A cabinet weighing up to 1,000 kg empty is lifted by crane from the heads of its four corner posts. Each head needs a solid anchor for an eye bolt.

- The post is stainless square tube, open at the top, 34 mm square inside with inner corners of 1 mm radius and 3 mm walls.
- The eye bolt is M12 and stands on the post's axis.
- A flat roof sheet lies directly on the post's head, with a 14 mm hole on that axis, so nothing may stand above the head.
- Two diagonally opposite posts may take the whole weight: 4.9 kN each, straight up.
- The anchor stays in the post for good, in a plant where the solvent NMP strips paint.
- Yearly need: 160.

The eye bolt needs far more thread than a 3 mm tube wall offers, and it must pull on the post's axis. A block that fills the tube's mouth gives both. It is laser-cut from 15 mm plate, tapped M12 through its middle and welded into the post with its top flush, so that the roof sheet lies flat over it. In 304 stainless it welds to the post without a change of metal and needs no paint.

The block is 33 mm square. At 34 mm it would have no play in the 34 mm bore: a tube wall slightly over its size, or the tube's inner seam, would keep it out. The weld fills the gap of 0.5 mm on each side. A seam that stands higher than this gap is ground down in the tube's mouth before the block goes in. Its corners have a 2 mm radius, which clears the tube's 1 mm inner corners.

At a pitch of 1.75 mm, 15 mm of thickness gives the bolt eight and a half turns. If half of the thread's cylinder is metal, 4.9 kN shears π x 12 x 15 / 2 = 283 mm², which is 17 MPa. Around the hole 10.5 mm of steel remains on each side of the 33 mm block.

The eye bolt itself is weaker than its thread in the block. A common M12 eye bolt to DIN 580 is rated for 340 kg straight up, and here one may carry 500 kg. The cabinet is therefore lifted by high-tensile M12 lifting eyes, each rated for at least 500 kg. A common eye bolt fits the same thread, so the lifting instructions must name these eyes and their rating.

The part in FreeCAD (millimetres):

```python
"""Lifting plug."""

import FreeCAD as App
import Part
from FreeCAD import Vector

TUBE = 40
POST_WALL = 3
PLUG_GAP = 0.5  # on each side in the post's bore; the weld fills it


def make_lifting_plug():
    side = TUBE - 2 * (POST_WALL + PLUG_GAP)
    plug = Part.makeBox(side, side, 15, Vector(-side / 2, -side / 2, -15))
    corners = [e for e in plug.Edges if abs(e.tangentAt(e.FirstParameter).z) > 0.99]
    plug = plug.makeFillet(2, corners)
    # M12 for a lifting eye rated for at least 500 kg, in the head of each corner post
    return plug.cut(Part.makeCylinder(12 / 2, 40, Vector(0, 0, -20)))


result = make_lifting_plug()
Part.show(result)
```
